Chuck jaw, for plain shanks of 0.5 to 10 mm; three work together at 120 degrees, 24,000 a year. Datum: the chuck's axis and the jaw's rear face, jaws closed, toward the drill.

- A pusher bears on the rear face. Its radial T-slot is 6 mm wide and 2.6 high, under 2 mm lips with a 3.2 mm throat, and must also pull the jaw back.
- A guide slot, 5.00 mm wide, turns the jaw.
- A hood cone, 20 degree half-angle, presses it inward: radius 8.8 at 15.1, widening rearward. The hood ends at 16.2; at least 5 mm of jaw must show.
- Ledges beside the slot, parallel to the cone, spread the jaws: radius 7.1 at 14.4, in a 7.2 mm channel.

Opening moves it 14.8 mm back and 5.4 out, inside an 18.2 mm radius. Push is 3.6 kN, cone force 6 kN. Expect chips and oil.

The gripping edge and the back both work at high contact pressure, so the jaw is bearing steel 100Cr6, hardened through. It is milled from flat bar sawn on the slant, then ground.

The back has a 7.5 mm radius. The cone's tightest curvature is 8.8 / cos 20° = 9.4 mm, so the jaw always touches along its middle and never on two edges. On a 10 mm shank that line carries about 1 GPa.

The flanks meet at 120 degrees, so the three jaws close on each other. A flat 0.1 mm from the axis blunts each gripping edge and still leaves only a 0.2 mm circle.

The web is 4.97 mm wide, for 0.03 mm of play. Wings 6.8 mm wide ride 0.2 mm above the ledges. At the rear, two straight grooves leave a foot 2.4 mm high and a 2.8 mm neck for the pusher's lips. The heel stops at radius 11.7, which clears the hood when open. The jaw is 22.2 mm long, so 6 mm show.

The model, in FreeCAD:

```python
"""Jaw."""

import math

import FreeCAD as App
import Part
from FreeCAD import Vector

slide_play = 0.03  # across the jaws
end_play = 0.2  # between the foot and the pusher's lips
edge = 0.3
closed_l, cone_angle = 92, 20
stroke = 14.8  # opens the jaws to 10.4 with their play taken up
jaw_count = 3
body_l = 51
stem_l = 25
floor_l = 4
lip_l = 2
tee_l = 2.6
tip_r, wing_r, web_w, wing_w, back_r = 6.2, 4.5, 5, 6.8, 7.5
grip_flat = 0.1  # taken off the gripping edge
heel_r, neck_w = 11.7, 2.8
pusher_z = body_l + stroke - stem_l
floor_z = stem_l + floor_l
jaw_z = pusher_z + floor_z
jaw_l = closed_l - jaw_z


def slant(r, z):
    """Placement square to a jaw's line of travel, with its z axis toward the nose."""
    return App.Placement(Vector(r, 0, z), App.Rotation(Vector(0, 1, 0), -cone_angle))


wing_h = (tip_r - wing_r) * math.cos(math.radians(cone_angle))
flank = math.tan(math.radians(180 / jaw_count))

# T-section with a round back
wing_y = wing_w / 2
web_y = (web_w - slide_play) / 2
back_x = math.sqrt(back_r**2 - wing_y**2) - back_r
z = -2 * jaw_l
outline = Part.makePolygon([
    Vector(back_x, wing_y, z),
    Vector(-wing_h, wing_y, z),
    Vector(-wing_h, web_y, z),
    Vector(-wing_h - jaw_l, web_y, z),
    Vector(-wing_h - jaw_l, -web_y, z),
    Vector(-wing_h, -web_y, z),
    Vector(-wing_h, -wing_y, z),
    Vector(back_x, -wing_y, z),
])
back = Part.Arc(Vector(back_x, -wing_y, z), Vector(0, 0, z), Vector(back_x, wing_y, z))
section = Part.Face(Part.Wire(outline.Edges + [back.toShape()]))
jaw = section.extrude(Vector(0, 0, 4 * jaw_l))
jaw = jaw.transformed(slant(tip_r, jaw_l).toMatrix())

# gripping edge, flanks and heel
wedge = Part.Face(Part.makePolygon([
    Vector(grip_flat, -grip_flat * flank, 0),
    Vector(heel_r, -heel_r * flank, 0),
    Vector(heel_r, heel_r * flank, 0),
    Vector(grip_flat, grip_flat * flank, 0),
    Vector(grip_flat, -grip_flat * flank, 0),
]))
jaw = jaw.common(wedge.extrude(Vector(0, 0, jaw_l)))

# grooves for the pusher's lips
groove_w = wing_w - neck_w / 2
groove_h = lip_l + end_play + edge
for y in (-wing_w, neck_w / 2):
    corner = Vector(-1.5 * heel_r, y, tee_l - end_play)
    jaw = jaw.cut(Part.makeBox(3 * heel_r, groove_w, groove_h, corner))

result = jaw.removeSplitter()
Part.show(result)
```
